Rear shield for an IP64 servo motor, 5,000 a year. Datum: the shell joint; rearwards negative, Y up.

- Shell: bore 176, body 192 square, M8 threads at (54, 86) and quarter turns.
- Brake, 60 N·m: rim 120, back at −19, four M5 threads on 90 mm at 45°, 5 mm dowel at (0, −45). Its two leads leave a terminal that stands 4 mm behind the back, at radius 54.5 and 72°.
- Locating bearing: 62 × 16, from −19, then a 0.5 shim; 840 N radial, 300 N axial.
- Resolver: body 52; flange 57 × 2.5, front at −48.5. It turns for setting; a ring with three M3 screws on 67 mm, first at 30°, then clamps the flange only.
- Cover: bore 154, face at −35, four M4 screws on 174 mm at 0°.
- Signal connector on the top flat: centre x −24, z −19; base 26 square, M3 screws 20 apart, 12 mm lead hole.
- At the top a wiring tower, at the floor 23 wide and from radius 61.5 to 70.7, and the leads of the connector and the brake pass rearwards.

Brake, bearing and resolver share one axis, so one casting holds all three and their seats are turned in it. A356 from a gravity die allows the cored room, the bosses and the connector's pad.

Four lugs, bored to 120.02 mm and 4 mm high, centre the brake's rim. Lugs need less metal than a full ring and leave room for wiring. The dowel hole is reamed 4.98 mm for a press fit. The bearing seat ends at −35.5, which leaves room for the shim.

The resolver hub stops at −50.5, so the flange stands 0.5 mm proud and the clamp ring bears on it alone.

The floor is 5 mm thick with a window from radius 48 to 72, between 62° and 120°. It passes the tower and leaves space beside it, for the signal leads on one side and the brake's leads on the other. Seven 4.5 mm ribs stiffen the floor; the eighth would stand across the window.

Two 8 mm spigots, each with an O-ring groove, seal the shell and the cover.

The part in CadQuery (millimetres):

```python
"""Rear shield."""

import math

import cadquery as cq

SQUARE = 192
HALF = SQUARE / 2
RELIEF, RELIEF_R = 64, 8  # the corner reliefs clear M12 mounting screws
REAR_RELIEF, REAR_EDGE_R = 66, 4
FLANGE_CORNERS = 240
FRONT_L, SHELL_L, REAR_L = 37, 195, 34
REAR_Z = -FRONT_L - SHELL_L
REAR_SCREW = (54, 86)
POCKET_R = 10
REAR_LUG = 20
STOCK, DRAFT, CORE_DRAFT, WALL, RIB, FILLET = 1.1, 1, 2, 5, 4.5, 2
LEAD = 0.5
SPIGOT_PLAY = 0.08
SLIDING_FIT = 0.02
SPIGOT_L = 8
SPIGOT_WALL = 4
GROOVE_W = 2.8
GROOVE_DEPTH = 1.55
GROOVE_AT = 3.6
LOBE_WALL, LOBE_DRAFT = 4, 1.8
PITCH = {3: 0.5, 4: 0.7}
TAP_DRILL = {3: 2.5, 4: 3.3}
CLEARANCE = {5: 5.5, 8: 9}
THREAD_DEPTH = {3: 7.5, 4: 8}
STATOR_D = 176
STACK = 156
STACK_Z = -46
STACK_END = STACK_Z - STACK
PLATE_T = 2
BRAKE_D, BRAKE_L, BRAKE_SCREWS, BRAKE_PILOT = 120, 46.5, 90, 4
BRAKE_Z = STACK_END - PLATE_T - 0.5
DOWEL_D, DOWEL_HOLE, DOWEL_DEEP = 5, 4.98, 9  # ISO 2338, clocks the brake
DOWEL_AT = (0, -BRAKE_SCREWS / 2)
BEARING_D, BEARING_W = 62, 16  # 6206
BEARING_Z = BRAKE_Z - BRAKE_L - BEARING_W
SHIM = 0.5
CLIP_T = 1.5
CLIP_Z = BEARING_Z - SHIM - CLIP_T
TAIL_Z = CLIP_Z - 2.5
SPACER_L = 3
RESOLVER_D, RESOLVER_FLANGE, RESOLVER_FLANGE_T, RESOLVER_FLANGE_AT = 52, 57, 2.5, 6
RESOLVER_Z = TAIL_Z - SPACER_L
BRAKE_SEAT = BRAKE_Z - BRAKE_L - REAR_Z
BEARING_SEAT = BEARING_Z - SHIM - REAR_Z
RESOLVER_SEAT = RESOLVER_Z - RESOLVER_FLANGE_AT - REAR_Z
CLAMP_CIRCLE, CLAMP_BOSS, CLAMP_GAP = 67, 11, 0.5
CLAMP_SCREWS, CLAMP_START = 3, 30
HUB_END = RESOLVER_SEAT - RESOLVER_FLANGE_T + CLAMP_GAP
# from the brake room to the feedback room
WINDOW_INNER, WINDOW_OUTER, WINDOW_START, WINDOW_END, WINDOW_CORNER = 48, 72, 62, 120, 4
COVER_BORE, COVER_WALL, COVER_SCREWS, COVER_EAR = 154, 3, 174, 5.5
COVER_Z = -REAR_L - 1
SIGNAL_AT = (-251, -24)
SIGNAL_BASE, SIGNAL_HOLES, SIGNAL_SCREW, SIGNAL_WAY = 26, 20, 3, 12
PAD_W, PAD_STOCK = SIGNAL_BASE + 2, 1.7
COVER_SEAT, PILOT_LUG = COVER_BORE / 2 + COVER_WALL + 1, 12


def lean(depth, angle=CORE_DRAFT):
    return abs(depth) * math.tan(math.radians(angle))


def polar(r, angle):
    return r * math.cos(math.radians(angle)), r * math.sin(math.radians(angle))


def circle_of(diameter, count, start=0):
    return [polar(diameter / 2, start + 360 * k / count) for k in range(count)]


def clamp_holes():
    return circle_of(CLAMP_CIRCLE, CLAMP_SCREWS, CLAMP_START)


def pinwheel(x, y):
    return [(x, y), (-y, x), (-x, -y), (y, -x)]


def level(z):
    return cq.Workplane("XY", origin=(0, 0, z))


def outline(*corners):
    """A polygon; a third number rounds that corner."""
    points = [c[:2] for c in corners]
    sketch = cq.Sketch().polygon([*points, points[0]])
    for c in corners:
        if len(c) > 2:
            corner = cq.selectors.NearestToPointSelector((c[0], c[1], 0))
            sketch = sketch.reset().vertices(corner).fillet(c[2])
    return sketch.reset()


def turned(*corners):
    """(radius, z) corners, revolved about Z."""
    return cq.Workplane("XZ").placeSketch(outline(*corners)).revolve(360, (0, 0, 0), (0, 1, 0))


def body_section():
    inner = REAR_RELIEF + 1
    return (
        cq.Sketch()
        .rect(SQUARE, 2 * REAR_RELIEF)
        .rect(2 * REAR_RELIEF, SQUARE)
        .clean()
        .vertices(cq.selectors.BoxSelector((-inner, -inner, -1), (inner, inner, 1)))
        .fillet(RELIEF_R)
        .reset()
        .vertices("<X or >X or <Y or >Y")
        .fillet(REAR_EDGE_R)
        .reset()
    )


def corner_pocket():
    """Room for the head of a body screw, open to the flat and to the relief."""
    x, y = REAR_SCREW
    inside, floor, out = x - POCKET_R, y - POCKET_R, HALF + 2
    return outline((inside, floor, POCKET_R), (RELIEF + 4, floor), (RELIEF + 4, out), (inside, out))


def discs(spots, d, z):
    return level(z).pushPoints(spots).circle(d / 2)


def lobe_core(inner, x0, x1):
    """Core that hollows a corner lobe from x0 to x1, outside the radius inner."""
    return (
        cq.Sketch()
        .push([((x0 + x1) / 2, HALF - LOBE_WALL - HALF / 4)])
        .rect(x1 - x0, HALF / 2)
        .reset()
        .circle(inner, mode="s")
        .vertices()
        .fillet(FILLET)
        .reset()
    )


def tapped_hole(thread):
    """A blind thread with its drilled run-out, along -Z."""
    core, deep = TAP_DRILL[thread] / 2, THREAD_DEPTH[thread]
    drilled = deep + 3 * PITCH[thread]
    return turned((0, 0), (thread / 2, 0), (thread / 2, -deep), (core, -deep), (core, -drilled),
                  (0, -drilled - lean(core, 20)))


def dowel_hole():
    """Reamed, with the drill's run-out, along -Z."""
    r, core, drilled = DOWEL_HOLE / 2, DOWEL_D / 2 - 0.1, DOWEL_DEEP + LEAD
    return turned((0, 0), (r, 0), (r, -DOWEL_DEEP), (core, -DOWEL_DEEP), (core, -drilled),
                  (0, -drilled - lean(core, 20)))


def cast_spigot(d, z, length):
    """A spigot as cast, with stock, draft and a root radius."""
    r, inside = d / 2 + STOCK + lean(length), z - length / 10
    return turned((0, inside), (r + 1, inside), (r + 1, z), (r, z, 0.8), (r - lean(length), z + length), (0, z + length))


def spigot_waste(d, z, way, reach):
    """What is turned off round a spigot: joint face, O-ring groove, lead-in and end."""
    r, near, far = (d - SPIGOT_PLAY) / 2, GROOVE_AT - GROOVE_W / 2, GROOVE_AT + GROOVE_W / 2
    root, inside = d / 2 - GROOVE_DEPTH, d / 2 - SPIGOT_WALL - 1
    corners = [(reach, 0), (r, 0), (r, near), (root, near), (root, far), (r, far), (r, SPIGOT_L - LEAD), (r - LEAD, SPIGOT_L),
               (inside, SPIGOT_L), (inside, SPIGOT_L + 2), (reach, SPIGOT_L + 2)]
    return turned(*[(a, z + way * b) for a, b in corners])


def ribs(inner, outer, root, top):
    """Drafted radial ribs, 45 degrees apart. None stands at 90 degrees."""
    return (
        level(root)
        .polarArray((inner + outer) / 2, 135, 270, 7)
        .rect(outer - inner + 6, RIB)
        .extrude(top - root, taper=CORE_DRAFT)
        .intersect(turned((inner, root), (outer, root), (outer, top), (inner, top)))
    )


def window_section():
    reach = 2 * WINDOW_OUTER
    return (
        cq.Sketch()
        .circle(WINDOW_OUTER)
        .circle(WINDOW_INNER, mode="s")
        .polygon([(0, 0), polar(reach, WINDOW_START), polar(reach, WINDOW_END), (0, 0)], mode="i")
        .vertices()
        .fillet(WINDOW_CORNER)
        .reset()
    )


def rear_casting():
    back, floor, end, pads = -REAR_L, WALL - REAR_L, SPIGOT_L + STOCK, BRAKE_SEAT + STOCK
    room, hub, shoulder = STATOR_D / 2 - SPIGOT_WALL, BEARING_D / 2 + WALL, BEARING_SEAT
    well, collar, tail = COVER_BORE / 2 - SPIGOT_WALL, COVER_Z - SPIGOT_L - STOCK, HUB_END - STOCK
    seat, nest = BEARING_D / 2 - STOCK, RESOLVER_D / 2 - STOCK

    casting = level(STOCK).placeSketch(body_section()).extrude(back - STOCK, taper=DRAFT)
    # pad of the signal connector
    casting = casting.union(
        level(STOCK).center(SIGNAL_AT[1], HALF - 2).rect(PAD_W, 2 * (PAD_STOCK + 2)).extrude(back - STOCK, taper=DRAFT)
    )
    pocket = level(back).placeSketch(corner_pocket()).extrude(REAR_L - REAR_LUG, taper=CORE_DRAFT)
    for turn in (0, 90, 180, 270):
        casting = casting.cut(pocket.rotate((0, 0, 0), (0, 0, 1), turn))

    # spigots, seat of the cover and hub of the resolver
    casting = (
        casting.union(cast_spigot(STATOR_D, STOCK, SPIGOT_L))
        .union(turned((well - lean(collar - back, 3), back), (COVER_SEAT + 1, back), (COVER_SEAT, COVER_Z - STOCK),
                      (COVER_BORE / 2 + STOCK + lean(SPIGOT_L), COVER_Z - STOCK, 1), (COVER_BORE / 2 + STOCK, collar),
                      (well, collar)))
        .union(discs(circle_of(COVER_SCREWS, 4), 2 * COVER_EAR + 2, back).extrude(COVER_Z - STOCK - back, taper=10))
        .union(turned((0, back), (hub + 1, back), (hub, shoulder - 3), (RESOLVER_FLANGE / 2 + 3, shoulder - 6),
                      (RESOLVER_FLANGE / 2 + 2.5, tail), (0, tail)))
        .union(discs(clamp_holes(), CLAMP_BOSS, back).extrude(tail - back, taper=CORE_DRAFT))
    )

    # ribbed room for the brake, with its pads and the lugs that centre it
    casting = (
        casting.cut(turned((0, end), (room, end), (room - lean(end - floor), floor, FILLET),
                           (hub + lean(pads - floor, 3), floor, FILLET), (hub, pads), (0, pads)))
        .union(ribs(hub - 2, room + 1, floor - 1, BRAKE_SEAT - 3))
        .union(discs([*circle_of(BRAKE_SCREWS, 4, 45), DOWEL_AT], 12, floor).extrude(pads - floor, taper=3))
        .union(discs(circle_of(BRAKE_D + PILOT_LUG - 5, 4, 45), PILOT_LUG, floor)
               .extrude(BRAKE_SEAT + BRAKE_PILOT - floor, taper=3))
    )

    # cored holes
    casting = casting.cut(
        turned((0, pads), (seat, pads), (seat - lean(BEARING_W), shoulder + STOCK),
               (nest - lean(tail - shoulder), shoulder + STOCK), (nest, tail), (0, tail))
    ).cut(level(floor).placeSketch(window_section()).extrude(-WALL, taper=4))
    for x0, x1, turns in (
        (18, REAR_SCREW[0] - POCKET_R - LOBE_WALL, (0, 90, 180, 270)),
        (10 - REAR_RELIEF, -18, (90, 180, 270)),
        (10 - REAR_RELIEF, SIGNAL_AT[1] - PAD_W / 2, (0,)),
    ):
        core = level(back).placeSketch(lobe_core(room + 2.5, x0, x1)).extrude(REAR_L - LOBE_WALL, taper=LOBE_DRAFT)
        for turn in turns:
            casting = casting.cut(core.rotate((0, 0, 0), (0, 0, 1), turn))
    return casting


def rear_bore():
    """Bearing seat, bore for the resolver's body and seat of its flange."""
    seat, nest, rim = (BEARING_D + SLIDING_FIT) / 2, RESOLVER_D / 2, RESOLVER_FLANGE / 2 + LEAD
    return [(seat + 2 * LEAD, BRAKE_SEAT), (seat, BRAKE_SEAT - 2 * LEAD), (seat, BEARING_SEAT), (nest, BEARING_SEAT), (nest, RESOLVER_SEAT + LEAD),
            (nest + LEAD, RESOLVER_SEAT), (rim, RESOLVER_SEAT), (rim, HUB_END)]


def brake_pilot():
    """Lead-in and bore of the lugs round the brake."""
    r, top = (BRAKE_D + SLIDING_FIT) / 2, BRAKE_SEAT + BRAKE_PILOT
    return [(r + 2 * LEAD, top), (r, top - 2 * LEAD), (r, BRAKE_SEAT)]


bosses = CLAMP_CIRCLE / 2 + 8
cover_thread = tapped_hole(4).mirror("XY").val()
clamp_thread = tapped_hole(3).mirror("XY").val()
signal_thread = cq.Workplane("XY").add(tapped_hole(SIGNAL_SCREW)).val()
pad = cq.Plane(origin=(SIGNAL_AT[1], HALF, SIGNAL_AT[0] - REAR_Z), xDir=(1, 0, 0), normal=(0, 1, 0))

shield = (
    rear_casting()
    .cut(spigot_waste(STATOR_D, 0, 1, FLANGE_CORNERS / 2))
    .cut(spigot_waste(COVER_BORE, COVER_Z, -1, HALF))
    .cut(turned((0, BRAKE_SEAT + BRAKE_PILOT), *brake_pilot(), *rear_bore(), (bosses, HUB_END),
                (bosses, HUB_END - 2), (0, HUB_END - 2)))
    .cut(discs(pinwheel(*REAR_SCREW), CLEARANCE[8], 0).extrude(-REAR_LUG))
    .cut(discs(circle_of(BRAKE_SCREWS, 4, 45), CLEARANCE[5], BRAKE_SEAT).extrude(-REAR_L - BRAKE_SEAT))
    .cut(level(COVER_Z).pushPoints(circle_of(COVER_SCREWS, 4)).eachpoint(lambda loc: cover_thread.moved(loc), True))
    .cut(level(HUB_END).pushPoints(clamp_holes()).eachpoint(lambda loc: clamp_thread.moved(loc), True))
    .cut(dowel_hole().translate((*DOWEL_AT, BRAKE_SEAT)))
    .cut(cq.Workplane(pad).box(SQUARE, SQUARE, 2 * PAD_STOCK, centered=(True, True, False)))
    .cut(cq.Workplane(pad).circle(SIGNAL_WAY / 2).extrude(-2 * SIGNAL_WAY))
    .cut(cq.Workplane(pad).rarray(SIGNAL_HOLES, SIGNAL_HOLES, 2, 2).eachpoint(lambda loc: signal_thread.moved(loc), True))
)

result = shield
```
